Design the swinging handle that unlatches a fibre module and pulls it out with up to 12.5 N. All positions are in mm from the axle's centre, forward and up, with the handle shut.

The axle turns in 0.85 slots across a nose 12.3 wide; neighbouring modules sit at 14.25 pitch. From 1.7 up, the nose widens to 13.9 behind a face 1.5 forward, and the shut handle's arms must stand ahead of that face. Between the slots is a pocket 7.0 wide. There a lever's fork, 2.6 wide with a 0.86 slot, waits 0.23 forward and 0.87 up. A 90° forward swing must push it 1.1 down.

A soft grip tube, 1.4 outside and 9 long, comes to rest against a face 1.5 forward that runs from 8.95 to 10.25 up. Detent pips, 2.7 forward and 5.1 up, measure 12.7 across and must hold the handle shut. One per module, 300,000 a year.

Nose and neighbours leave less than 1 mm each side, so the handle is a loop of 0.8 stainless spring wire, bent on a CNC machine. It is 14.0 wide outside and 12.4 inside. Each arm springs 0.15 to pass its pip.

A crank in the middle of the axle drives the fork. With 0.9 throw, set 15° forward, it drops 0.9 × (cos 15° + sin 15°) = 1.10 over 90°. Its straight part is 2.8 long, enough for the 2.6 fork.

The grip lies 2.2 forward, so the tube rests on its face, and 10.2 up. The wire ends meet there with a 0.8 gap. If the whole pull acts at that gap, each corner beside the grip sees 6.25 × 6.6 / 0.050 = 820 MPa, and the inside of so tight a bend 1.5 times that, about 1240 MPa, which calls for spring temper. Every bend has the same 0.9 centre-line radius.

The part in CadQuery (millimetres):

```python
"""Bail. Wire loop whose axle is cranked in the middle; its ends meet in the grip tube.

The origin is the axle's centre; x runs rearward, so forward is -x, and z runs up.
"""

from math import cos, radians, sin
import cadquery as cq

WIRE_D, WIRE_R = 0.8, 0.9
BAIL_X, BAIL_REACH = -4.6, 2.2
BAIL_W = 13.2
BAIL_Z = -0.3
BAIL_H = 10.2
BUTT_GAP = 0.8
CRANK_THROW, CRANK_LEAD, CRANK_W, CRANK_SPAN = 0.9, 15, 3.4, 6.0
CRANK_X, CRANK_Z = BAIL_X - CRANK_THROW * sin(radians(CRANK_LEAD)), BAIL_Z + CRANK_THROW * cos(radians(CRANK_LEAD))
HALF_BAIL = [(-BAIL_REACH, BUTT_GAP / 2, BAIL_H), (-BAIL_REACH, BAIL_W / 2, BAIL_H), (-BAIL_REACH, BAIL_W / 2, 0),
             (0, BAIL_W / 2, 0), (0, CRANK_SPAN / 2, 0), (CRANK_X - BAIL_X, CRANK_W / 2, CRANK_Z - BAIL_Z)]
BAIL_PATH = HALF_BAIL + [(x, -y, z) for x, y, z in reversed(HALF_BAIL)]

path = cq.Wire.makePolygon([cq.Vector(*p) for p in BAIL_PATH]).fillet(WIRE_R)
bail = cq.Workplane("ZX", origin=BAIL_PATH[0]).circle(WIRE_D / 2).sweep(path)

result = bail
```
